**Upper closure of an 80 mm air cylinder on a vacuum valve**

- It seals the bore and stops the piston at the top of its stroke.
- Datum: a shoulder in the barrel, facing up. Below it the bore is 80 mm, opening by a short cone to 81.2 mm at the shoulder. Above it the bore is 82 mm.
- A groove in the barrel, 85.5 mm across and 2.7 mm wide, starts 1.0 mm above the shoulder. The barrel ends 9 mm above the shoulder.
- The piston's flat top must stop 7 mm below the shoulder.
- Air enters through a 2.5 mm side hole centred 6 mm below the shoulder. It must reach the piston when the piston is up.
- Air pressure is 4 to 7 bar. At 7 bar it lifts the cap with 3,520 N; the rising piston pushes with 3,175 N.
- About 66 °C during bakes; 40,000 cycles between services.
- 300 a year, and removable for new seals.

A round disc held by a circlip closes the bore without screws and comes out for service. It is turned from 6061-T6.

The body is 79.9 mm across and 6 mm thick. Taken as a disc supported at its edge, it sees 1.24 × 0.7 × 40²/6² = 39 MPa at 7 bar, far below the alloy's yield.

A rim, 81.9 mm across and 1 mm thick, rests on the shoulder. It keeps the cap from sliding down the bore and brings its top level with the lower edge of the circlip's groove.

The O-ring groove has a 76.8 mm root. In the 80 mm bore that leaves 1.6 mm for a 2 mm cord, a 20% squeeze.

A 60 mm boss, 2 mm high, stops the piston 7 mm below the shoulder. Round it remains an open ring 10 mm wide, where the side hole feeds in. Air therefore acts on the piston's outer 2,200 mm² at once, even with the piston against the boss.

The part in FreeCAD (millimetres):

```python
"""End cap, z up. z = 0 is the underside of the body; the barrel's shoulder lies at z = 5."""

import FreeCAD as App
import Part
from FreeCAD import Vector

CYLINDER_D = 80
END_D = 82
END_CAP_T, END_CAP_RIM, END_CAP_BOSS = 6, 1, 2
CAP_SEAL = (76.8, 1.4, 4.1)


def disc(d, z0, z1):
    return Part.makeCylinder(d / 2, z1 - z0, Vector(0, 0, z0))


def groove(d, z0, z1):
    return disc(d + 10, z0, z1).cut(disc(d, z0, z1))


cap = disc(CYLINDER_D - 0.1, 0, END_CAP_T).multiFuse([
    disc(END_D - 0.1, END_CAP_T - END_CAP_RIM, END_CAP_T),
    disc(60, -END_CAP_BOSS, 0),  # stops the piston
])
cap = cap.cut(groove(*CAP_SEAL)).removeSplitter()

result = cap
Part.show(result)
```
